This cover closes over a toilet seat and, when open, leans on the housing's hump at 145 degrees, touching it about 180 mm out from the hinge axis. All sizes are from the hinge axis. The seat's top is 2 mm below it; the seat is 364 mm wide, with its front edge 379 mm forward and rounded at 178 mm radius. Two hinges, 18 mm wide, stand 70 mm either side of the centre, and the outer end of each 6 mm pin, 6 mm long, belongs to the lid. The hinge's barrel has a 7 mm radius, and with the lid open its neck reaches 12 mm from the axis toward the lid's inside. People will lean back on the open lid. It gets wiped down daily, and 3,000 are needed each year.

I mould it in polypropylene as a shallow cap with a 3 mm wall, 360 mm wide, so it sits just inside the seat's outline. Two small bumpers near the front rest on the seat and keep the skirt 2 mm above it.

The top is only 11 mm deep over most of its length. At that height its inside would lie 8 mm from the hinge axis and strike the hinge's neck on opening. So the rear rises another 8 mm, which puts the inside 16 mm away against the 12 mm needed. A window in the rear skirt lets the hinges through.

One lug outside each hinge takes the pin. The two holes are drilled after moulding, from outside, and a 9 × 4.5 mm notch in each side of the skirt gives the drill a straight way in.

The cap alone would be too weak to lean on. The lid juts nearly 200 mm past the hump, and the cap's section modulus there is only 265 mm³. At polypropylene's yield of about 30 MPa that carries 8 N·m, or 80 N pushing 100 mm past the hump; someone leaning back can push with 300 N. So a second 3 mm polypropylene skin closes the underside and ends 20 mm ahead of the hinge axis, flush with the lower edge of the skirt round the hinges. A grid of 1.6 mm ribs, 40 mm apart, fills the space between the skins, which is 5 mm over most of the length. The last rib closes the rear edge, so that no dirt or water gets in where a cloth can't reach. The second skin is moulded separately, with the bumpers on it, and hot-plate welded all round to the skirt and to the ribs, which both stop at its upper face. The modulus is then about 6,500 mm³, and 300 N at the same place gives 4.6 MPa.

CAD program (CadQuery, mm):

```python
"""Lid, shut. The hinge axis lies at y = 401, z = 736; y points to the rear and z up."""

import math
import cadquery as cq


def tan(a):
    return math.tan(math.radians(a))


SEAT_HALF = 182
SEAT_Y = (22, 428)
SEAT_R = (178, 165)
SEAT_Z = (716, 734)
LID_Z = (736, 747)
LID_WALL = 3
LID_REAR = 421.5
LID_RISE = 8
LID_RAMP = (352, 396)
HINGE_X = 70
HINGE_Y = 401
HINGE_Z = 736
HINGE_W = 18
HINGE_R = 7
HINGE_PIN = 6
LUG_T = 4.5
DRILL_NOTCH = (9, 4.5)  # in the lid's skirt, in line with its lugs
SKIN_REAR = 381  # the second skin ends 20 ahead of the hinge axis
RIB_PITCH = 40
RIB_T = 1.6


def across(y):
    """A sketch plane across the product at y, as seen from the front."""
    return cq.Workplane("XZ", origin=(0, y, 0))


def trapezoid(x, y, width, height, angle):
    """The corners of a trapezoid that stands on (x, y)."""
    half, top = width / 2, width / 2 - height / tan(angle)
    return [(x - half, y), (x + half, y), (x + top, y + height), (x - top, y + height)]


def plan(half, y0, y1, front_r, rear_r):
    """A sketch from y0 to y1 with round corners."""
    return (
        cq.Sketch()
        .push([(0, (y0 + y1) / 2)])
        .rect(2 * half, y1 - y0)
        .reset()
        .vertices("<Y")
        .fillet(front_r)
        .reset()
        .vertices(">Y")
        .fillet(rear_r)
        .reset()
    )


def lug(x, corners, draft_from):
    """A hinge lug round the hinge's axis, from x outward, thickest at draft_from."""
    draft = [
        (x + LUG_T / 2 + s * (LUG_T / 2 - abs(dz) * tan(0.6)), draft_from + dz)
        for s in (1, -1)
        for dz in (-40 * s, 0, 40 * s)
    ]
    return (
        cq.Workplane("YZ", origin=(x - 1, 0, 0))
        .moveTo(*corners[0])
        .threePointArc((HINGE_Y, HINGE_Z - HINGE_R - 0.5), corners[1])
        .lineTo(*corners[2])
        .lineTo(*corners[3])
        .close()
        .extrude(LUG_T + 2)
        .intersect(across(HINGE_Y - 60).polyline(draft).close().extrude(-100))
    )


def lid_body(inset):
    top, (y0, y1) = LID_Z[1] - inset, LID_RAMP
    outline = (
        plan(SEAT_HALF - 2 - inset, SEAT_Y[0] + 2 + inset, SEAT_Y[1] - 2 - inset, SEAT_R[0] - 2 - inset, SEAT_R[1] - 2 - inset)
        .push([(0, LID_REAR - inset + 50)])
        .rect(400, 100, mode="s")
        .reset()
        .vertices(">Y")
        .fillet(60 - inset)
        .reset()
    )
    side = (  # the rear rises over the hinges
        cq.Workplane("YZ", origin=(-200, 0, 0))
        .polyline([(0, 700), (450, 700), (450, top + LID_RISE), (y1, top + LID_RISE), (y0, top), (0, top)])
        .close()
        .extrude(400)
        .edges(cq.selectors.BoxSelector((-1, y0 - 1, top - 1), (1, y1 + 1, top + LID_RISE + 1)))
        .fillet(50)
    )

    def on_rim(e):
        """On the crown's outline, not one of the long straight lines across it."""
        crease = e.geomType() == "LINE" and e.Length() > 150
        return min(e.startPoint().z, e.endPoint().z) > top - 1 and not crease

    return (
        cq.Workplane("XY", origin=(0, 0, LID_Z[0]))
        .placeSketch(outline)
        .extrude(30, taper=3)
        .intersect(side)
        .edges()
        .filter(on_rim)
        .fillet(5 - inset)
    )


drilled = True

outer = HINGE_X + HINGE_W / 2 + 0.5
# the lid is open below round the hinges; ahead of them a second skin, welded on, shuts the cells between the ribs
hinge_room = cq.Workplane("XY", origin=(0, SKIN_REAR + 50, LID_Z[0])).box(400, 100, 60)
cells = (
    cq.Workplane("XY", origin=(0, SKIN_REAR - RIB_T / 2 - 4.5 * RIB_PITCH, LID_Z[0] + LID_WALL))
    .rarray(RIB_PITCH, RIB_PITCH, 10, 9)
    .rect(RIB_PITCH - RIB_T, RIB_PITCH - RIB_T)
    .extrude(30, taper=0.6)
)
hollow = lid_body(LID_WALL)
lid = lid_body(0).cut(hollow.intersect(hinge_room)).cut(hollow.intersect(cells))

# room for the hinges
lid = lid.cut(across(HINGE_Y).polyline(trapezoid(0, LID_Z[0], 2 * outer, 13, 88)).close().extrude(-30))

# a straight way to the lugs for the drill
lid = lid.cut(
    cq.Workplane("YZ", origin=(-SEAT_HALF, 0, 0))
    .polyline(trapezoid(HINGE_Y, LID_Z[0], *DRILL_NOTCH, 80))
    .close()
    .extrude(2 * SEAT_HALF)
)

r, top = HINGE_R + 0.5, LID_Z[1] + LID_RISE - 2
hinge_lug = lug(outer, [(HINGE_Y - r, HINGE_Z), (HINGE_Y + r, HINGE_Z), (HINGE_Y + r + 0.3, top), (HINGE_Y - r - 1, top)], top)
lid = lid.union(hinge_lug).union(hinge_lug.mirror("YZ"))

# two bumpers on the second skin rest on the seat
bumper = (
    cq.Workplane(
        cq.Plane(
            origin=(SEAT_HALF - SEAT_R[0], SEAT_Y[0] + SEAT_R[0], LID_Z[0] + 1),
            xDir=(math.cos(math.radians(48)), math.sin(math.radians(48)), 0),
            normal=(0, 0, -1),
        )
    )
    .center(0, SEAT_R[0] - 9)
    .rect(30, 3)
    .extrude(LID_Z[0] + 1 - SEAT_Z[1], taper=1)
)
lid = lid.union(bumper).union(bumper.mirror("YZ"))

if drilled:
    lid = lid.cut(
        cq.Workplane("YZ", origin=(-HINGE_X - 16, HINGE_Y, HINGE_Z))
        .circle((HINGE_PIN + 0.3) / 2)
        .extrude(2 * (HINGE_X + 16))
    )

result = lid
```
